- A wearing part: the bearing at each end of a pool robot's brush rollers, to be replaced by itself.
- Datum: the inner face of the plastic arm that holds it; plus is outward.
- Arm: 16 mm bore from 0 to +9.2, with a keyway 2.2 mm wide and 1.1 mm deep along it.
- Journal: acetal, 12 mm, ending at +7 in a 0.8 mm chamfer. The wheel's shoulder lies at -1.3 and must not rub on the arm.
- Load: 120 N across the journal, 420 N for moments when the drive stalls.
- Speed: 74 rpm in both directions.
- Lubricant: pool water only, with fine sand in it.
- Needed: 80,000 a year.

Water is the only lubricant, so the bush is HDPE. It slides on acetal without grease, takes up hardly any water and so keeps its bore. It is also the softer of the two, but that doesn't make the cheap bush wear before the wheel: sand can bed in it and grind the journal.

Once worn in, the journal bears on about 6.8 mm of length: 120 / (12 x 6.8) = 1.5 MPa, at 46 mm/s. Until then it touches only near the bore's narrow outer end, and the pressure there is higher. Its life with sand is to be tested, and the journal's wear with it. The bore is 12.3 mm and widens slightly inward; the play lets grit wash through.

A 1 mm flange, 21 mm across, takes the wheel's shoulder and leaves 0.3 mm of end play. Only the first 3 mm behind the flange are a press fit, 0.08 mm over the arm's bore. The rest tapers and leads the bush in.

A small key, 2 mm wide, stops it from turning with the journal if the press fit relaxes. Injection moulding forms it all in one shot.

CAD program (CadQuery, mm):

```python
"""Roller bush."""

from math import radians, tan
import cadquery as cq

RIB_DRAFT = 0.6
TRACK_Y = 172
TRACK_W = 20
WHEEL_OUT = TRACK_Y + TRACK_W + 0.3
STUB_D, BUSH_D, BUSH_KEY, PLAY = 12, 16, 2, 0.3
PLATE_Y, PLATE_T = WHEEL_OUT + 0.5, 2.7  # the arm's inner face, and the thickness of its plate


def lean(height, angle):
    """How far a drafted wall leans over that height."""
    return abs(height) * tan(radians(angle))


def bush_key(root, tip):
    spread = 2 * lean(tip - root, RIB_DRAFT)
    return (
        cq.Workplane("XY", origin=(-BUSH_D / 2, 0, root))
        .rect(2 + spread, BUSH_KEY + spread)
        .extrude(tip - root, taper=RIB_DRAFT)
    )


def make_roller_bush():
    """Pressed into its arm, and keyed. The arm's inner face, the brief's 0, lies at z = PLATE_Y = 192.8; +z is outward."""
    bore, seat, end, taper = (STUB_D + PLAY) / 2, BUSH_D / 2 + 0.04, PLATE_Y + 7, lean(8, RIB_DRAFT)
    bush = (
        cq.Workplane("XZ")
        .polyline([
            (bore + 0.4, PLATE_Y - 1),
            (seat + 2.5, PLATE_Y - 1),
            (seat + 2.5, PLATE_Y),
            (seat, PLATE_Y),
            (seat, PLATE_Y + 3),
            (seat - 0.1, end - 1),
            (seat - 0.5, end),
            (bore, end),
            (bore + taper, PLATE_Y - 0.6),
        ])
        .close()
        .revolve(360, (0, 0, 0), (0, 1, 0))
    )
    return bush.union(bush_key(PLATE_Y, PLATE_Y + PLATE_T - 0.3))


result = make_roller_bush()
```
